- Outer soft pad of a touch-sensing fingertip, placed between two pressure arrays.
- Datum: end of the last joint z = 0; y = 0 is the rear face of the outer array; x = 0 in mid-finger.
- Core inside: z 4.6 to 16, crest 3.5 mm wide at y 2.7, flanks falling at 35 degrees to x ±5.8. An array 0.9 mm thick lies on it. Two of its wires leave at the sides, from strips that reach up to z 14, and go down to z 4.6. There they turn inward to a room 9.4 mm wide in the core's foot, which fills the tip below z 4.6 and carries the shell.
- Nail: flat face at y 6, 21 mm wide.
- Outer array: 13.5 mm square, 0.9 mm thick, centred at z 10.3. Three of its wires leave at the sides and run down. All wires are 0.8 mm.
- A stretched cloth cover goes over the finished tip and should lie close.
- Load: 0.1 kg on the pad. Tip to end below z 23.
- 10 a year.

The two arrays should feel the same touch at different depths, so soft material has to lie between them. Silicone does this, and it bonds to the core with fresh silicone. The shell is cast separately over a plug that leaves the hollow, because the inner array must be in place before it is covered.

Between the arrays 1.8 mm of silicone remains at the core's crest. The outer array sits in a flat pocket, 13.8 mm wide and 0.9 mm deep, so it ends flush with the skin and its edges do not catch the cover. The pocket is open at the foot for the wires.

Under each side of it a groove, 1.8 mm wide and 1 mm deep, takes the outer array's side wires. Inside, a lane on each side up to z 14 and a wider gallery at the foot do the same for the inner array.

The end is blunt, to fill the cloth, with 4.5 mm of solid silicone beyond the core.

CAD program (CadQuery, mm):

```python
"""Sensor pad shell. The second casting, bonded over the middle array with fresh silicone."""

import math
import cadquery as cq

PLAY = 0.3
FINGER_W = 21
FINGER_D = 16
BACK_R = 5
TIP_L = 20.5
NAIL_Y = 6
NAIL_BACK = 15.5
NAIL_R = 8
PAD_R = 2.5
APEX_Y = 6
CLOTH_T = 0.3
SHELL_R, BLUNT_Z, BLUNT_FULL = 2, 16, 2.4  # a sensing tip is blunter than a plain one, and fills its cover
SENSOR_Z = 10.3
OUTER_STRIP, MIDDLE_STRIP, STRIP_GAP = 2, 2.45, 2.5  # cells of 4 and 6 square mm
OUTER_PITCH, MIDDLE_PITCH = OUTER_STRIP + STRIP_GAP, MIDDLE_STRIP + STRIP_GAP
OUTER_STRIP_L = 13.5
POCKET_W, POCKET_DEPTH, GROOVE_W, GROOVE_DEPTH = OUTER_STRIP_L + PLAY, 3 * CLOTH_T, 1.8, 1
CORE_L = 11.4
ARCH_Y = 2.7
ARCH_FLAT = 3.5
ARCH_R = 1.5
ARCH_ANGLE = 35
ARCH_LEG = 3.9
LANE_X, LANE_Y, GALLERY_D, GALLERY_H = 6.9, 4.4, 1.7, 1.3  # ways in the pad's shell for the middle array's leads
CORE_Z = SENSOR_Z - CORE_L / 2


def rounded_section(z, half, front, back, front_r, back_r):
    return (
        cq.Workplane("XY", origin=(0, 0, z))
        .moveTo(front_r - half, front)
        .lineTo(half - front_r, front)
        .tangentArcPoint((half, front + front_r), relative=False)
        .lineTo(half, back - back_r)
        .tangentArcPoint((half - back_r, back), relative=False)
        .lineTo(back_r - half, back)
        .tangentArcPoint((-half, back - back_r), relative=False)
        .lineTo(-half, front + front_r)
        .tangentArcPoint((front_r - half, front), relative=False)
        .close()
        .val()
    )


def dome(foot, waist, top, full=2.0):
    """A digit's end: it runs from the section foot to the section waist and closes at the height top; full is 2 for an ellipse, more for a blunter end."""
    z, half, front, back, *radii = waist
    sections = []
    for angle in (0, 12, 24, 36, 48, 60, 72, 83):
        rise, size = (f(math.radians(angle)) ** (2 / full) for f in (math.sin, math.cos))
        blend, round_r = math.sin(math.radians(angle)) ** 2, 0.45 * (back - front)
        sections.append(rounded_section(z + (top - z) * rise, half * size, APEX_Y + (front - APEX_Y) * size, APEX_Y + (back - APEX_Y) * size,
                                        *((r + (round_r - r) * blend) * size for r in radii)))
    end = cq.Workplane(obj=cq.Solid.makeLoft(sections))
    return end.union(cq.Workplane(obj=cq.Solid.makeLoft([rounded_section(*foot), sections[0]], True)))


def arch(outer, height):
    """The room of the middle array, out to a distance from the pad's core and all down to the nail."""
    def on_bend(angle):
        a, r = math.radians(angle), ARCH_R + outer
        return ARCH_FLAT / 2 + r * math.sin(a), ARCH_Y + ARCH_R - r * math.cos(a)

    (x0, y0), (x1, y1), (x2, y2) = (on_bend(ARCH_ANGLE * k / 2) for k in range(3))
    end_x = x2 + ARCH_LEG * math.cos(math.radians(ARCH_ANGLE))
    end_y = y2 + ARCH_LEG * math.sin(math.radians(ARCH_ANGLE))
    return (
        cq.Workplane("XY")
        .moveTo(-x0, y0)
        .lineTo(x0, y0)
        .threePointArc((x1, y1), (x2, y2))
        .lineTo(end_x, end_y)
        .lineTo(end_x, NAIL_Y)
        .lineTo(-end_x, NAIL_Y)
        .lineTo(-end_x, end_y)
        .lineTo(-x2, y2)
        .threePointArc((-x1, y1), (-x0, y0))
        .close()
        .extrude(height)
    )


def sensing_form(start=0.0):
    """The skin of a sensing tip from the height start up."""
    foot, waist = (0, FINGER_W / 2, -POCKET_DEPTH, FINGER_D, SHELL_R, BACK_R), (BLUNT_Z, FINGER_W / 2, -POCKET_DEPTH, NAIL_BACK, PAD_R, NAIL_R)
    foot = [low + (high - low) * start / BLUNT_Z for low, high in zip(foot, waist)]
    return dome(foot, waist, TIP_L, BLUNT_FULL)


def shell_room():
    """The hollow of the pad's shell: core and middle array, a lane for a lead on each side, and a gallery at the foot that leads them inward to the room in the core's foot."""
    lanes = (
        cq.Workplane("XY", origin=(0, LANE_Y, 0))
        .box(2 * LANE_X, NAIL_Y - LANE_Y, SENSOR_Z + (MIDDLE_PITCH + MIDDLE_STRIP) / 2, centered=(True, False, False))
    )
    return arch(3 * CLOTH_T, CORE_Z + CORE_L).union(arch(GALLERY_D, CORE_Z + GALLERY_H)).union(lanes)


def array_pocket():
    """The outer array's seat: its walls set the rows' ends and the columns' upper ends, and it is open at the foot for the leads."""
    grooves = (
        cq.Workplane("XZ")
        .pushPoints([(-(POCKET_W - GROOVE_W) / 2, 0), ((POCKET_W - GROOVE_W) / 2, 0)])
        .rect(GROOVE_W, SENSOR_Z + OUTER_PITCH + OUTER_STRIP / 2, centered=(True, False))
        .extrude(-GROOVE_DEPTH)
    )
    return (
        cq.Workplane("XZ")
        .rect(POCKET_W, SENSOR_Z + POCKET_W / 2, centered=(True, False))
        .extrude(2 * POCKET_DEPTH)
        .union(grooves)
    )


behind_nail = cq.Workplane("XY", origin=(0, NAIL_Y, 0)).box(2 * FINGER_W, FINGER_D, 3 * TIP_L, centered=(True, False, True))

result = sensing_form(CORE_Z).cut(behind_nail).cut(shell_room()).cut(array_pocket())
```
